In a floor-cleaning robot the brush frame swings on two short pins, which lie in open half-round saddles. One of these parts closes each saddle from above.

Measured outward from the machine's middle, with the pins' axis as the height datum:

- Frame's ear: ends at 30 mm.
- Pin: 4 mm diameter, from the ear to 36 mm.
- Saddle: 30.3 to 33.8 mm, about 9 mm wide, top level with the axis.
- Screw post: centre at 41 mm, top level with the axis, for a 2.9 mm tapping screw with a 5.5 mm head.

Requirements:

- The pin turns freely through 9°, with no lubricant.
- The frame must not wander by more than half a millimetre to either side.
- Upward load of 20 N when the user snaps the brush guard in.
- One shape for left and right.
- 100,000 a year.

A small block, 9 mm wide, 14.5 mm long and 3.6 mm thick, bridges post and saddle. Both tops are level with the pin's axis, so its underside is flat and it can't tip when the screw is tightened.

A half-round groove of 4.3 mm gives the 4 mm pin its play. The groove is open toward the frame and shut at 36.3 mm, so its end stops the pin after 0.3 mm. The block's front face stands the same 0.3 mm from the ear. The part on the opposite pin stops the frame the other way.

Over the groove 1.45 mm of material remains. With 20 N at the pin's middle, 3.3 mm from the groove's end, the moment is 66 N mm. Even if that thin roof worked alone, it would see about 21 MPa, which ABS bears for a moment's push.

The block is symmetrical about its length, so turning it round serves the other side. The moulding needs no slide: a core rises into the groove.

The model, in build123d:

```python
"""Pivot cap. The origin is on the screw's axis, 41 mm from the machine's middle and level with the pin's axis; +y points to the middle, +z up."""

import math
from build123d import *

DRAFT = 0.6
BIG, SMALL = 2.9, 2.2  # thread-forming pan heads
CLEAR = {BIG: 3.3, SMALL: 2.6}
PIVOT_CAP_T = 3.6
ALONG_Y = Plane.XZ


def outline(*corners):
    """A face through corners (x, y) or (x, y, radius)."""
    if sum(a[0] * b[1] - b[0] * a[1] for a, b in zip(corners, corners[1:] + corners[:1])) < 0:
        corners = corners[::-1]
    face = Face(Wire.make_polygon([c[:2] for c in corners]))
    for corner in corners:
        if len(corner) > 2 and corner[2]:
            face = face.fillet_2d(corner[2], [min(face.vertices(), key=lambda v: math.dist((v.X, v.Y), corner[:2]))])
    return face


def rect(x0, x1, y0, y1, r=0):
    return outline((x0, y0, r), (x1, y0, r), (x1, y1, r), (x0, y1, r))


def disc(d, at=(0, 0)):
    return Face(Wire.make_circle(d / 2, Plane((at[0], at[1], 0))))


def prism(sketch, start, end, draft=DRAFT, on=Plane.XY):
    """An extrusion from start to end along the plane's normal; draft narrows it toward the end."""
    base, way = on.offset(start), on.z_dir * (end - start)
    solid = Solid.extrude(base * sketch.face(), way)
    if not draft:
        return solid
    flanks = [f for f in solid.faces() if abs(f.normal_at().dot(on.z_dir)) < 0.5]
    return solid.draft(flanks, Plane(base.origin, z_dir=way), draft)


def pad(sketches, start, end, draft=DRAFT, on=Plane.XY, mode=Mode.ADD):
    add([prism(s, start, end, draft, on) for s in (sketches if isinstance(sketches, list) else [sketches])], mode=mode)


def pocket(sketches, mouth, floor, draft=DRAFT, on=Plane.XY):
    pad(sketches, mouth, floor, draft, on, Mode.SUBTRACT)


def holes(places, d, start, end, on=Plane.XY):
    pocket([disc(d, p) for p in places], start, end, 0, on)


def remove(*solids):
    add(list(solids), mode=Mode.SUBTRACT)


def pivot_seat():
    return prism(disc(4.3), -4.7, -11, 0, ALONG_Y)


with BuildPart() as cap:
    pad(rect(-4.5, 4.5, -3.8, 10.7, 1), 0, PIVOT_CAP_T)
    remove(pivot_seat())
    holes([(0, 0)], CLEAR[BIG], 0, PIVOT_CAP_T)

result = cap.part
```
